A vacuum oven's stainless chamber, 213 mm square outside with 10 mm corners and 5 mm walls, is heated from both sides. This part spreads one heater's warmth over a side wall and half the roof and floor. One design serves left and right; 1000 a year.

Datum: side wall's middle (h, up) and the front flange's back face (d). The tube ends at d 296.

- Heater: 300 W, 100 x 270 mm, centred at d 150; M4 studs at h ±28, d 50, 150, 250.
- Right wall also: M4 studs at h 85, d 67.5, 137.5; M3 studs at h 62, d 213, 237, 253, 277.
- The left wall has part of this pattern, turned half a turn about the chamber's axis.
- Stud collars: 5.5 mm on M4, 4.5 mm on M3.
- Roof and floor centre lines: M4 studs with 20 mm washers at d 21, 155, 230.
- Supports, 150 x 2 mm, meet the floor's middle at d 36 and 251.
- Heater reaches 190 °C.

Stainless steel carries heat sideways so poorly that the wall under the heater would run hot and the roof stay cool. A 3 mm sheet of aluminium 1050 carries (229 × 3) / (16 × 5) = 8.6 times as much as the 5 mm wall. This soft grade also folds easily.

The sheet is laser cut and folded into a U, 213 mm inside, so it lies on three walls. The inside bend radius is 5 mm, tighter than the chamber's 10 mm corner, so the corner cannot hold the flat faces off. The legs stop 4.5 mm short of the centre line. Left and right parts leave a 9 mm gap for the studs, and each washer clamps both edges.

Aluminium grows more than steel, by about 0.22 mm over the 200 mm between the heater's end studs at 190 °C. Holes of 7 and 6 mm leave 0.75 mm round the collars.

Slots 12 mm wide clear the supports. I cut them in both legs, because the leg that is the floor on one side is the roof on the other.

CAD program (OpenSCAD, mm):

```openscad
// Heat spreader. Soft aluminium, drawn down on a side wall and on half the roof and floor; it carries a heater and its sensors.
// The side wall's outer face is z = 0, and y = d + 5. From the wall's middle, x points down on the right wall (x = -h) and up on the left (x = h).

$fn = 96;

STUD_HOLE = 5;
ROOM = 203;
WALL = 5;
ROOM_R = 5;
SHELL = ROOM + 2 * WALL;
SUPPORT_T = 2;
SUPPORT_NECK = 150;
SUPPORT_YS = [40, 255];
SPREADER_T = 3;
SPREADER_YS = [12, 298];
SPREADER_GAP = 9;
HEATER_Y = 155;
BRACE_STUDS = [for (k = [-1, 0, 1], s = [-1, 1]) [s * 28, HEATER_Y + k * 100]];
BULB_L = 125;
BULB_Y = 45;
BULB_Z = 60;
BULB_STUD = 25;
CLAMP_STUDS = [-35, 35];
CLAMP_Y = BULB_Y + BULB_L / 2;
CLAMP_Z = BULB_Z + BULB_STUD;
LIMIT_AT = [-62, 270];
LINK_AT = [-62, 230];
CUTOUT_SPAN = 24;
SLAB_H = SHELL + 2 * SPREADER_T;
SLOT_W = 12;
SLOT_YS = [for (y = SUPPORT_YS) y + SUPPORT_T / 2];
eps = 0.01;

// A block from bottom to top, with its two top corners rounded.
module arch(width, bottom, top, r) {
    hull() {
        for (s = [-1, 1])
            translate([s * (width / 2 - r), top - r])
                circle(r);
        translate([-width / 2, bottom])
            square([width, 1]);
    }
}

// The section of a U: outside width, sheet t thick, legs down to leg, bends of inside radius r.
module channel(width, t, leg, r) {
    difference() {
        arch(width, leg, t, r + t);
        arch(width - 2 * t, leg - eps, 0, r);
    }
}

module slot(length, width) {
    hull()
        for (s = [-1, 1])
            translate([0, s * length / 2])
                circle(d = width);
}

module pierce(d, places, depth) {
    for (p = places)
        translate([p[0], p[1], -eps])
            cylinder(d = d, h = depth + 2 * eps);
}

module spreader() {
    t = SPREADER_T;
    start = SPREADER_YS[0];
    end = SPREADER_YS[1];

    difference() {
        translate([0, end, 0])
            rotate([90, 0, 0])
                linear_extrude(end - start)
                    channel(SLAB_H, t, (SPREADER_GAP - SHELL) / 2, ROOM_R);

        // for the supports
        rotate([90, 0, 90])
            linear_extrude(2 * SLAB_H, center = true)
                for (y = SLOT_YS)
                    translate([y, -SHELL / 2])
                        slot(SUPPORT_NECK, SLOT_W);

        pierce(STUD_HOLE + 2, concat(BRACE_STUDS, [for (y = CLAMP_STUDS) [-CLAMP_Z, CLAMP_Y + y]]), t);
        pierce(STUD_HOLE + 1, [for (p = [LIMIT_AT, LINK_AT], s = [-1, 1]) [p[0], p[1] + s * CUTOUT_SPAN / 2]], t);
    }
}

spreader();
```
